The body of our vacuum gate valve is a flat box made of two of these halves, which meet in the valve's middle plane. We need 600 a year. Heights count from the bore's axis.

- A port flange enters the wide face with a 220 mm spigot. Its shoulder rests on that face, 21 mm from the middle plane.
- The top end, 364 mm up, stands with its partner in a 249 × 43 mm socket with 9.5 mm corners.
- The lower end, 120 mm down, takes a floor.
- Guide tracks stand on the inner faces of the narrow sides, 120 mm either side of the axis.
- Moving levers reach 15.5 mm from the middle plane.
- Three outside ribs, 15 mm thick at 79 mm pitch, stiffen the wide face; the lowest is centred 146 mm up.

Inside is ultra-high vacuum, outside one atmosphere. The body is baked at 150 °C, and every joint must be leak-tight.

This half has to hold one atmosphere without touching the levers, and it has to weld cleanly. It is 4 mm 304L sheet, laser cut and folded into a channel 248 mm wide, 21 mm deep and 484 mm long.

The ribs leave 79 − 15 = 64 mm of free wall. That gives 0.1 × 64²/12 = 34 N·mm per mm, and 6 × 34/4² = 13 MPa. The inner face lies 17 mm from the middle plane, 1.5 mm clear of the levers.

The inside bend radius is 5 mm, more than the sheet's thickness, so the outer skin is not overstretched. The port opening is 220.2 mm, a 0.1 mm gap round the spigot. It is milled to size after folding: only 4.9 mm of flat wall is left between opening and bend, and folding would pull a finished hole out of round.

With the split in the middle plane, the long seams run down the narrow sides, clear of the ports.

CAD program (build123d, mm):

```python
"""Shell half."""

from build123d import *

SEAT_D = 220
BODY_W, BODY_T, BOTTOM, TOP = 248, 42, -120, 380
WALL = 4
BEND_R = 5
WELD_GAP = 0.1
INNER_W, INNER_T = BODY_W - 2 * WALL, BODY_T - 2 * WALL
BONNET_T = 11
TOP_FLANGE_T = 10
ROOF = TOP - BONNET_T
SOCKET_DEEP = 5
SHELL_TOP = ROOF - TOP_FLANGE_T + SOCKET_DEEP

with BuildPart() as half:
    with BuildSketch(Plane.XZ.offset(-SHELL_TOP)):
        RectangleRounded(BODY_W, BODY_T, BEND_R + WALL)
        RectangleRounded(INNER_W, INNER_T, BEND_R, mode=Mode.SUBTRACT)
    extrude(amount=SHELL_TOP - BOTTOM)
    split(bisect_by=Plane.XY)
    Hole(SEAT_D / 2 + WELD_GAP)

result = half.part
```
